- A winch's rope leaves through a steel stem that hangs from a thin floor pan. This part keeps a swinging load from tearing the stem out of the pan.
- Datum: the rope's axis, on top of the pan. The pan is 2.28 mm aluminium sheet.
- The stem's M16 thread comes up through the pan; a nut 24 mm across flats clamps it from above.
- The rope can pull with 1.45 kN at 37° from plumb. That is 870 N sideways, 21 mm below the pan: 18 N m.
- Two steel angles with rope rollers stand on the part. Their M5 screws are at (±11, -34) and at (33, -1) and (33, -18). The two lower rollers take about 500 N along x, 31 mm above the part's top; the single upper one takes as much along y, 48 mm above it.
- Leads pass through the pan at x = -70 and 74. The winch's two side plates stand nearer: their inner faces are at x = ±40, and they reach down to within 5 mm of the pan.
- Damp air; 2,000 a year.

Thin sheet fails where a moment enters at one small hole, so the moment has to leave over a wide base. A flat plate of 76 × 110 mm does that. It is bolted through the pan at four corners, 58 by 94 mm apart. Across the narrow way, the stem's 18 N m and the lower rollers' 500 N × 37 mm = 19 N m over 58 mm are 640 N, or 320 N a screw. The long way, the upper roller's 500 N × 54 mm = 27 N m over 94 mm are 290 N, or 145 N a screw. One corner gets both, about 460 N, which is little for an M5.

The plate is 6061-T6, 6.35 mm thick, laser-cut with a 16.3 mm hole for the stem. The thickness is for the threads. The single upper roller tips its angle about two screws 17 mm apart: 500 N × 48 mm / 17 mm = 1.4 kN on one M5. About 5 mm of engaged thread in this alloy holds that with a wide margin.

All eight M5 holes are tapped right through, so no loose nuts are needed in a crowded winch. The width carries the outer angle's foot and clears the winch's side plates by 2 mm a side; the leads lie well outside.

The model, in build123d:

```python
"""Stem plate. Spreads the moment that a swinging load puts on the rope's stem over the pan."""

import math
from typing import NamedTuple
from build123d import *

Z = Vector(0, 0, 1)
SIDES = (1, -1)
PITCH = {3: 0.5, 4: 0.7, 5: 0.8, 6: 1.0, 8: 1.25}
TAP_DRILL = {3: 2.5, 4: 3.3, 5: 4.2, 6: 5.0, 8: 6.8}


def sin(angle):
    return math.sin(math.radians(angle))


def cos(angle):
    return math.cos(math.radians(angle))


def polar(radius, angle, z=0.0):
    return Vector(radius * cos(angle), radius * sin(angle), z)


class Drilled(NamedTuple):
    """A machined hole. tap: its metric thread, thread: that thread's depth; ream: reamed to its finished size; flat: cut by a flat-bottomed drill."""
    at: Vector
    way: Vector
    d: float
    depth: float
    tap: int = 0
    thread: float = 0
    ream: bool = False
    flat: bool = False


def tapped(at, way, size, thread):
    return Drilled(Vector(at), way, TAP_DRILL[size], thread + 3 * PITCH[size], size, thread)


STEM_THREAD = 16
STEM_PLATE, STEM_PLATE_T, STEM_PLATE_SCREWS = (76, 110), 6.35, (58, 94)


def outline(points, radius=0.0):
    """A polygon, its corners rounded."""
    points = [tuple(p)[:2] for p in points]
    if sum(a[0] * b[1] - a[1] * b[0] for a, b in zip(points, points[1:] + points[:1])) < 0:
        points.reverse()
    with BuildSketch() as sketch:
        Polygon(*points, align=None)
        if radius:
            fillet(sketch.vertices(), radius)
    return sketch.sketch


def oblong(x0, x1, y0, y1, radius=0.0):
    return outline([(x0, y0), (x1, y0), (x1, y1), (x0, y1)], radius)


def disc(d, x=0.0, y=0.0):
    with BuildSketch() as sketch:
        with Locations((x, y)):
            Circle(d / 2)
    return sketch.sketch


def pad(sketch, planes, height, draft=0.0, mode=Mode.ADD):
    """Extrudes a sketch from a plane or a pattern of planes, along the normal or (height < 0) against it; it narrows by the draft."""
    faces = [face if face.normal_at().Z > 0 else -face for face in sketch.faces()]
    solids = [Solid.extrude_taper(face, Z * abs(height), draft) if draft else Solid.extrude(face, Z * abs(height)) for face in faces]
    solids = [solid.mirror(Plane.XY) if height < 0 else solid for solid in solids]
    add([plane.location * solid for plane in (planes if isinstance(planes, list) else [planes]) for solid in solids], mode=mode)


def round_body(profile, at, way):
    face = Face(Wire.make_polygon([(r, 0, z) for r, z in profile]))
    return Plane(at, z_dir=way).location * Solid.revolve(face, 360, Axis.Z)


def drill(holes):
    tools = []
    for h in holes:
        thread = [(h.tap / 2, 0), (h.tap / 2, h.thread), (h.d / 2, h.thread)] if h.tap else [(h.d / 2, 0)]
        tools.append(round_body([(0, 0), *thread, (h.d / 2, h.depth), (0, h.depth + (0 if h.flat else 0.3 * h.d))], h.at, h.way))
    add(tools, mode=Mode.SUBTRACT)


def level(z=0.0, turn=0.0):
    return Plane((0, 0, z), x_dir=polar(1, turn), z_dir=Z)


def pierced(sketch, holes):
    """A sketch less round holes (x, y, diameter)."""
    return sketch - [disc(d, x, y) for x, y, d in holes]


def corner_holes(size):
    return [(sx * size[0] / 2, sy * size[1] / 2) for sx in SIDES for sy in SIDES]


FAIRLEAD_SCREWS = [(-11, -34), (11, -34), (33, -1), (33, -18)]
STEM_PLATE_HOLES = [tapped((x, y, STEM_PLATE_T), -Z, 5, STEM_PLATE_T + 2) for x, y in corner_holes(STEM_PLATE_SCREWS) + FAIRLEAD_SCREWS]


def stem_plate_sketch():
    x, y = STEM_PLATE[0] / 2, STEM_PLATE[1] / 2
    return pierced(oblong(-x, x, -y, y, 6), [(0, 0, STEM_THREAD + 0.3)])


with BuildPart() as plate:
    pad(stem_plate_sketch(), level(), STEM_PLATE_T)
    drill(STEM_PLATE_HOLES)

result = plate.part
```
